Each finger of a small gripper is a cover and fingertip on a 2.5 mm thick aluminium lever. It should be replaceable alone with one small screw. Radii are from the gripper's axis, heights from the lever's pivot, gripper open.

- **Lever:** its back edge at radius 18 mm has an M1.6 thread at 12.3 mm height. Its end is a tang between radii 15.9 and 17.4 mm, up to 25.8 mm.
- **Links:** a pair with pins, 5 mm wide overall, swings in from the palm's side to the lever at 16.3 mm height.
- **Rubber pad:** glued on the inner face, from radius 14.9 mm at 27.9 mm height to 16.3 mm at 35.3 mm.
- **Other fingers:** three close together until the pads touch a 4.7 mm circle.
- **Room:** nothing beyond 24 mm radius.

The tip presses with up to 17 N. Fingers get knocked and are the usual spare. 600 a year plus spares.

The lever already carries most of the load, so the finger can be a light shell round it. I print it in resin, standing on its root, which allows the hollow and the open windows without a mould.

The lower part is a channel with 1 mm walls, open toward the palm so that the links can swing in. Above it the finger is solid between the windows. A pocket there takes the tang with 0.1 mm of play a side, and one M1.6 screw through a bridge at the back pulls the finger against the lever. The tang takes the grip's force; the screw only retains.

The weakest place is about a third of the way up the pad. With 17 N at the tip, 4.8 mm away, the moment is 82 N mm. The core there, 5.2 mm wide and 2.3 mm deep at the flute in the back, sees at most 18 MPa.

The width tapers from 12.8 mm at the root to 7 mm at the tip, so three tips close without touching. The back stays within 22 mm of the axis.

CAD program (build123d, mm):

```python
"""Finger, with the gripper open. x is the radius from the gripper's axis; the lever's pivot is at z = 31.5, so z is the brief's height plus 31.5."""

import math
from build123d import *

HEAD_ROOM_D = 3.2
LEVER_T = 2.5
SPINE_U, SPINE_Z = (15, 18), (40.4, 46)
TANG_U, TANG_TOP, TANG_PLAY = (15.9, 17.4), 57.3, 0.1
FINGER_ROWS = [(35.3, 16, 21.2, 6.4, 4.3, 1), (37.3, 13.2, 21, 6.4, 4.3, 1), (47.8, 12.6, 20, 5.7, 3.9, 1), (59.4, 14.9, 18.5, 4.4, 3.2, 0.7), (66.8, 16.3, 17.4, 3.5, 3.1, 0.3)]
FINGER_WALL, BLOCK_U, BLOCK_Z, BLOCK_W = 1, 14.8, 53.6, 5.2
FINGER_WINDOWS = [
    [(19, 43.3), (16.2, 38.7), (19.4, 37.3)],
    [(18.2, 46.3), (14.8, 45.3), (14.8, 41)],
    [(17.4, 55.9), (14.8, 47), (17.7, 48)],
    [(17.3, 59.9), (15.9, 57.6), (15.8, 56.4), (17.4, 58.8)],
    [(17.2, 62.4), (16.3, 60.9), (16.2, 59.9), (17.3, 61.5)],
]
NOTCH_W, NOTCH_TOP = 5.6, 41.4
BRIDGE_W, FINGER_SCREW_Z, FINGER_SCREW_SEAT = 5, 43.8, 18.8
FLUTE_W, FLUTE_Z, FLUTE_DEPTH = 2.4, (58.5, 63.5), 0.4
CLEARANCE = {1.6: 1.8, 2: 2.2, 2.5: 2.7, 3: 3.2}
UP = (Align.CENTER, Align.CENTER, Align.MIN)


def turned(angle, x, y=0.0):
    c, s = math.cos(math.radians(angle)), math.sin(math.radians(angle))
    return (x * c - y * s, x * s + y * c)


def facing(angle, r, z):
    """A plane at radius r that looks outward, with y up."""
    return Plane((*turned(angle, r), z), x_dir=(*turned(angle + 90, 1), 0), z_dir=(*turned(angle, 1), 0))


def finger_row(z):
    a, b = next(((a, b) for a, b in zip(FINGER_ROWS, FINGER_ROWS[1:]) if z <= b[0]), FINGER_ROWS[-2:])
    return tuple(p + (q - p) * (z - a[0]) / (b[0] - a[0]) for p, q in zip(a, b))


PAD_ROWS = FINGER_ROWS[-2:]


def finger_section(z, wall=0.0):
    """The finger across its length; with a wall, the channel inside it, which is open toward the palm."""
    _, inner, back, half, back_half, bevel = finger_row(z)
    side = [(inner - 3 * wall, half - wall), (back - bevel - 0.7 * wall, half - wall), (back - wall, back_half - 0.3 * wall)]
    with BuildSketch(Plane.XY.offset(z)) as section:
        Polygon(*[(u, -w) for u, w in side], *side[::-1], align=None)
    return section.sketch


root, pad = FINGER_ROWS[0][0], PAD_ROWS[0][0]
with BuildPart() as finger:
    loft([finger_section(row[0]) for row in FINGER_ROWS], ruled=True)
    loft([finger_section(z, FINGER_WALL) for z in (root, FINGER_ROWS[1][0], FINGER_ROWS[2][0], BLOCK_Z)], ruled=True, mode=Mode.SUBTRACT)
    with BuildSketch(Plane.YZ.offset(BLOCK_U)):
        Polygon(*[(s * (finger_row(z)[3] - FINGER_WALL), z) for s, z in ((-1, BLOCK_Z - 1), (1, BLOCK_Z - 1), (1, pad), (-1, pad))], align=None)
    extrude(amount=-5, mode=Mode.SUBTRACT)
    for side in (1, -1):
        with BuildSketch(Plane.XZ.offset(side * BLOCK_W / 2)):
            for window in FINGER_WINDOWS:
                Polygon(*window, align=None)
        extrude(amount=5, dir=(0, -side, 0), mode=Mode.SUBTRACT)
    with Locations((SPINE_U[1], 0, NOTCH_TOP)):
        Box(finger_row(FINGER_SCREW_Z)[2] - SPINE_U[1] - 0.6, BRIDGE_W, SPINE_Z[1] - NOTCH_TOP, align=(Align.MIN, Align.CENTER, Align.MIN))
        Box(10, NOTCH_W, 10, align=(Align.CENTER, Align.CENTER, Align.MAX), mode=Mode.SUBTRACT)
    with BuildSketch(Plane.YZ.offset(FINGER_SCREW_SEAT)):
        with Locations((0, FINGER_SCREW_Z)):
            Circle(HEAD_ROOM_D / 2)
            Rectangle(HEAD_ROOM_D, 5, align=(Align.CENTER, Align.MAX))
    extrude(amount=5, mode=Mode.SUBTRACT)
    with Locations(facing(0, SPINE_U[1], FINGER_SCREW_Z)):
        Cylinder(CLEARANCE[1.6] / 2, 2, align=UP, mode=Mode.SUBTRACT)
    with Locations((sum(TANG_U) / 2, 0, BLOCK_Z)):
        Box(TANG_U[1] - TANG_U[0] + 2 * TANG_PLAY, LEVER_T + 2 * TANG_PLAY, TANG_TOP + 2 * TANG_PLAY - BLOCK_Z, align=UP, mode=Mode.SUBTRACT)
    with BuildSketch(Plane.XZ):
        Polygon(*[(finger_row(z)[2] + d, z) for d, z in ((-FLUTE_DEPTH, FLUTE_Z[0]), (1, FLUTE_Z[0]), (1, FLUTE_Z[1]), (-FLUTE_DEPTH, FLUTE_Z[1]))], align=None)
    extrude(amount=FLUTE_W / 2, both=True, mode=Mode.SUBTRACT)

result = finger.part
```
